This part is the core of a sealed 40 x 20 mm servo case and holds the motor and the lower bearings of its gears; two covers meet it at z = 4.7 and 18.6 (x, y from the case's centre, z from its underside). The motor, 15 mm across, stands from z = 4.8 to 15.8 at (-11, 0), with a 4 x 1 mm pilot and two M1.6 threads on an 11 mm circle at 108 and 288 degrees; the 10 x 2.5 mm output bearing has its top at z = 13.4 at (10.5, 0), under a 15.7 mm wheel; arbors at (-6.33, 3.52), (-6.72, -2.77) and (0.80, -1.36) need 4, 3 and 4 mm seats, and the first and third carry wheels of 9.6 and 12.7 mm that reach down to z = 17.25 and 18.45; two 2 x 4 mm dowels at (-16.5, 0) and (3.2, 6.7) align the upper cover; a board hangs at z = 3.6 on M1.6 screws at (7.3, ±5.5), and M1.6 case screws pass on 35.6 x 15.6 mm. The output bearing takes up to 230 N, motor heat must get out, the case is leak-tested through this part, and 1,500 are needed yearly.

Heat and bearing loads call for aluminium, and 1,500 a year does not pay for a die, so it is milled from 6061-T6 bar and anodised. All gear seats and both dowel holes are cut from above in one set-up, because the distances between them set the gears' backlash.

The motor goes in from below, into a 15.2 mm chamber that leaves 2.4 mm of side wall and 1.4 mm at the end. It hangs on a 1.1 mm deck, with a 4 mm hole for its pilot. Beside it a deeper pocket takes the last wheel. Its floor, at 13.4 mm, is the top of a web 7.4 mm thick that holds the output bearing.

Two posts carry the board. A low spigot enters the bottom cover and aligns it sideways. In the side wall a stepped hole takes an M2 sealing screw and its ring, and a 1 mm vent runs on into the bore under the output bearing for the leak test.

CAD program (CadQuery, mm):

```python
"""Middle body."""

from math import acos, atan2, cos, degrees, dist, radians, sin, tan
import cadquery as cq


def polar(centre, radius, angle):
    return (centre[0] + radius * cos(radians(angle)), centre[1] + radius * sin(radians(angle)))


def bearing_to(a, b):
    return degrees(atan2(b[1] - a[1], b[0] - a[0]))


LENGTH, WIDTH, CORNER_R = 40, 20, 2
LOW_SEAM = 4.7
HIGH_SEAM = 18.6
SEAM_CHAMFER = 0.1
LEAD_IN = 0.15
OUTPUT = (10.5, 0)
SCREW_D = 1.6
SCREW_CORE_D = 1.25
SCREW_CLEAR_D = 1.8
CASE_SCREW_GRID = (35.6, 15.6)
CASE_SCREWS = [(a * CASE_SCREW_GRID[0] / 2, b * CASE_SCREW_GRID[1] / 2) for a in (1, -1) for b in (1, -1)]
PORT_X, PORT_Z, PORT_D, PORT_CHAMFER = 8.1, 10.1, 4.2, 0.1
PORT_THREAD_D = 2
PORT_PITCH = 0.4
PORT_GLAND_D = 3.2
PORT_GLAND_H = 0.4
VENT_D = 1
PORT_DEPTH, PORT_THREAD_DEPTH, PORT_DRILL_DEPTH, VENT_DEPTH = 1.4, 4.5, 5.1, 7.2  # from the wall's face
STAGES = {1: (0.3, 8, 31, 0.5), 2: (0.3, 9, 33, 0.45), 3: (0.3, 10, 41, 0.4), 4: (0.4, 11, 38, 0.4)}
TOPPING = {1: 0.04, 2: 0.02, 3: 0, 4: 0}  # gives the smallest pinions a tip land
CENTRES = {k: m * (small + large) / 2 for k, (m, small, large, _) in STAGES.items()}
PINION_D = {k: m * (small + 2 + 2 * shift) - 2 * TOPPING[k] for k, (m, small, _, shift) in STAGES.items()}
WHEEL_D = {k: m * (large + 2 - 2 * shift) for k, (m, _, large, shift) in STAGES.items()}
WHEEL_Z = {1: (17.25, 18.25), 2: (20.85, 22.05), 3: (18.45, 20.65), 4: (13.75, 18.25)}
MOTOR, ARBOR_1_ANGLE, ARBOR_3_ANGLE = (-11, 0), 37, 188
AXES = {0: MOTOR, 1: polar(MOTOR, CENTRES[1], ARBOR_1_ANGLE), 3: polar(OUTPUT, CENTRES[4], ARBOR_3_ANGLE), 4: OUTPUT}
SPAN_1_3 = dist(AXES[1], AXES[3])
ANGLE_AT_3 = degrees(acos((SPAN_1_3**2 + CENTRES[3] ** 2 - CENTRES[2] ** 2) / (2 * SPAN_1_3 * CENTRES[3])))
AXES[2] = polar(AXES[3], CENTRES[3], bearing_to(AXES[3], AXES[1]) + ANGLE_AT_3)
GEAR_GAP = 0.2
RELIEF_H = 0.1
RING_PRESS = 0.01
BOARD_Z = 2.8
BOARD_T = 0.8
ROOM_TOP = 6
PIT = 13.4
DECK_UNDER = 15.8
DECK = 16.9
LEDGE = BOARD_Z + BOARD_T
WHEEL_ROOM_D, WHEEL_ROOM_Z = WHEEL_D[3] + 2 * GEAR_GAP, WHEEL_Z[3][0] - GEAR_GAP
SMALL_BUSH = (2, 3, 3.6, 1)
LONG_BUSH = (2.5, 4, 4.8, 2.5)
DECK_BEARING = (1.5, 4, 1.2, 0.6, 7)
RING_FLANGE_D = 5
RING_FLANGE_T = 0.4
DECK_BEARING_Z = DECK_UNDER + RELIEF_H
FLANGE_SEAT_D, FLANGE_SEAT_Z = RING_FLANGE_D + 0.2, DECK_BEARING_Z + DECK_BEARING[2] - RING_FLANGE_T
SEAT_RUN_OUT = 1.2  # drill and reamer run on below the seats in the middle body
OUTPUT_BEARING = (6, 10, 2.5, 1.2, 11)
BEARING_RELIEF_D = 8.4
BEARING_LEAD_IN = 0.3
BEARING_D, BEARING_W = OUTPUT_BEARING[1:3]
BEARING_SEAT_D = BEARING_D - RING_PRESS
SHAFT_END = PIT - BEARING_W
MOTOR_D = 15
MOTOR_PILOT_D = 4
MOTOR_BOLT_R = 5.5
MOTOR_BOLT_ANGLE = 108
CHAMBER_D = MOTOR_D + 0.2
MOTOR_SCREWS = [polar(MOTOR, MOTOR_BOLT_R, MOTOR_BOLT_ANGLE + a) for a in (0, 180)]
SEAL_PATH = (38.1, 18, 8.55)  # length, width and corner radius: it runs inside the case screws
GROOVE_W = 1
GROOVE_LAND = 0.45
DOWELS = [(-16.5, 0), (3.2, 6.7)]
DOWEL_D = 2
DOWEL_HOLE_DEPTH = 2.8
TRAY_INSET = GROOVE_W / 2 + GROOVE_LAND
SPIGOT_PLAY = 0.05
SPIGOT_WALL = 0.9
SPIGOT_END = -8
POCKET_R = 1.6
BOARD_SCREWS, POST_D, POST_THREAD_DEPTH, POST_DRILL_DEPTH = [(7.3, 5.5), (7.3, -5.5)], 3.4, 3.8, 4.4


def level(z):
    return cq.Workplane("XY", origin=(0, 0, z))


def rods(places, d, z0, z1):
    """Upright cylinders."""
    return level(z0).pushPoints(places).circle(d / 2).extrude(z1 - z0)


def rounded_block(length, width, corner_r, z0, z1):
    return level(z0).rect(length, width).extrude(z1 - z0).edges("|Z").fillet(corner_r)


def drilled(d, depth, core_d=None, core_depth=None, lead_in=0.0, point=118):
    """A blind hole along +z from its mouth: lead-in, full diameter, core hole, drill point."""
    core_d, core_depth = core_d or d, core_depth or depth
    side = [(d / 2 + lead_in, 0), (d / 2, lead_in), (d / 2, depth), (core_d / 2, depth), (core_d / 2, core_depth)]
    return turned([(0, 0), *side, (0, core_depth + core_d / 2 / tan(radians(point / 2)))])


def turned(points):
    """The solid that a half section (radius, height) sweeps about z."""
    section = list(dict.fromkeys((round(r, 6), round(z, 6)) for r, z in points))
    return cq.Workplane("XZ").polyline(section).close().revolve(360, (0, 0, 0), (0, 1, 0))


def seat(place, d, mouth, floor, lead_in):
    """A bore from the height mouth to the height floor, chamfered at the mouth."""
    into = lead_in if floor > mouth else -lead_in
    bore = turned([(0, mouth), (d / 2 + lead_in, mouth), (d / 2, mouth + into), (d / 2, floor), (0, floor)])
    return bore.translate((place[0], place[1], 0))


def hull(z, *circles):
    """The outline that a band takes round circles (centre, radius), listed anticlockwise, at height z."""
    pairs = list(zip(circles, circles[1:] + circles[:1]))
    normals = [bearing_to(a, b) - degrees(acos((ra - rb) / dist(a, b))) for (a, ra), (b, rb) in pairs]
    outline = level(z).moveTo(*polar(*circles[0], normals[-1]))
    for ((a, ra), (b, rb)), before, after in zip(pairs, normals[-1:] + normals, normals):
        middle = before + (after - before) % 360 / 2
        outline = outline.threePointArc(polar(a, ra, middle), polar(a, ra, after)).lineTo(*polar(b, rb, after))
    return outline.close()


def track(inset):
    """The seal's path, drawn in by inset: length, width, corner radius."""
    return SEAL_PATH[0] - 2 * inset, SEAL_PATH[1] - 2 * inset, SEAL_PATH[2] - inset


def spigot():
    half = level(LEDGE).center(SPIGOT_END, 0).box(LENGTH, WIDTH, LOW_SEAM - LEDGE, centered=(False, True, False))
    return rounded_block(*track(TRAY_INSET + SPIGOT_PLAY), LEDGE, LOW_SEAM).intersect(half)


def room():
    """The room over the board, less the two posts that carry it."""
    # The path of the cutter's centre, widened by the cutter's radius
    core = rounded_block(*track(TRAY_INSET + SPIGOT_PLAY + SPIGOT_WALL + POCKET_R), LEDGE, ROOM_TOP).cut(
        rods(BOARD_SCREWS, POST_D + 2 * POCKET_R, LEDGE, ROOM_TOP)
    )
    return core.faces("<Z").wires().toPending().offset2D(POCKET_R).extrude(ROOM_TOP - LEDGE, combine=False)


def deck_pocket():
    """The shallow pocket of the first stage and the motor screws."""
    head_r = 2.1
    return hull(
        DECK,
        (AXES[1], WHEEL_D[1] / 2 + GEAR_GAP),
        (MOTOR_SCREWS[0], head_r),
        (MOTOR_SCREWS[1], head_r),
        (AXES[3], PINION_D[4] / 2 + GEAR_GAP),
    ).extrude(HIGH_SEAM - DECK)


def pit_pocket():
    """The deep pocket of the last stage."""
    return hull(
        PIT,
        (OUTPUT, WHEEL_D[4] / 2 + GEAR_GAP),
        (AXES[3], PINION_D[4] / 2 + GEAR_GAP),
    ).extrude(HIGH_SEAM - PIT)


body = (
    rounded_block(LENGTH, WIDTH, CORNER_R, LOW_SEAM, HIGH_SEAM)
    .faces("<Z or >Z")
    .edges()
    .chamfer(SEAM_CHAMFER)
    .union(spigot())
)

# Gear side
body = (
    body.cut(deck_pocket())
    .cut(pit_pocket())
    .cut(rods([AXES[3]], WHEEL_ROOM_D, WHEEL_ROOM_Z, HIGH_SEAM))
    .cut(seat(OUTPUT, BEARING_SEAT_D, PIT, SHAFT_END, BEARING_LEAD_IN))
    .cut(rods([OUTPUT], BEARING_RELIEF_D, ROOM_TOP, SHAFT_END))
    .cut(rods([AXES[1]], FLANGE_SEAT_D, FLANGE_SEAT_Z, DECK))
    .cut(seat(AXES[1], DECK_BEARING[1] - RING_PRESS, FLANGE_SEAT_Z, DECK_UNDER - SEAT_RUN_OUT, LEAD_IN))
    .cut(seat(AXES[2], SMALL_BUSH[1], DECK, DECK_UNDER, LEAD_IN))
    .cut(seat(AXES[3], LONG_BUSH[1], PIT, PIT - LONG_BUSH[3] - SEAT_RUN_OUT, LEAD_IN))
    .cut(rods([MOTOR], MOTOR_PILOT_D, DECK_UNDER, DECK))
    .cut(rods(MOTOR_SCREWS, SCREW_CLEAR_D, DECK_UNDER, DECK))
    .cut(rods(CASE_SCREWS, SCREW_CLEAR_D, LOW_SEAM, HIGH_SEAM))
)
dowel_hole = drilled(DOWEL_D, DOWEL_HOLE_DEPTH, lead_in=LEAD_IN).rotate((0, 0, 0), (1, 0, 0), 180)
for x, y in DOWELS:
    body = body.cut(dowel_hole.translate((x, y, HIGH_SEAM)))

# Board side
body = body.cut(room()).cut(rods([MOTOR], CHAMBER_D, LEDGE, DECK_UNDER))
post_hole = drilled(SCREW_D, POST_THREAD_DEPTH, SCREW_CORE_D, POST_DRILL_DEPTH)
for x, y in BOARD_SCREWS:
    body = body.cut(post_hole.translate((x, y, LEDGE)))

# Port
port = (
    seat((0, 0), PORT_D, 0, PORT_DEPTH, PORT_CHAMFER)
    .union(rods([(0, 0)], PORT_GLAND_D, 0, PORT_DEPTH + PORT_GLAND_H))
    .union(drilled(PORT_THREAD_D, PORT_THREAD_DEPTH, PORT_THREAD_D - PORT_PITCH, PORT_DRILL_DEPTH, point=140))
    .union(drilled(VENT_D, VENT_DEPTH, point=140))
)
body = body.cut(port.rotate((0, 0, 0), (1, 0, 0), -90).translate((PORT_X, -WIDTH / 2, PORT_Z)))

result = body
```
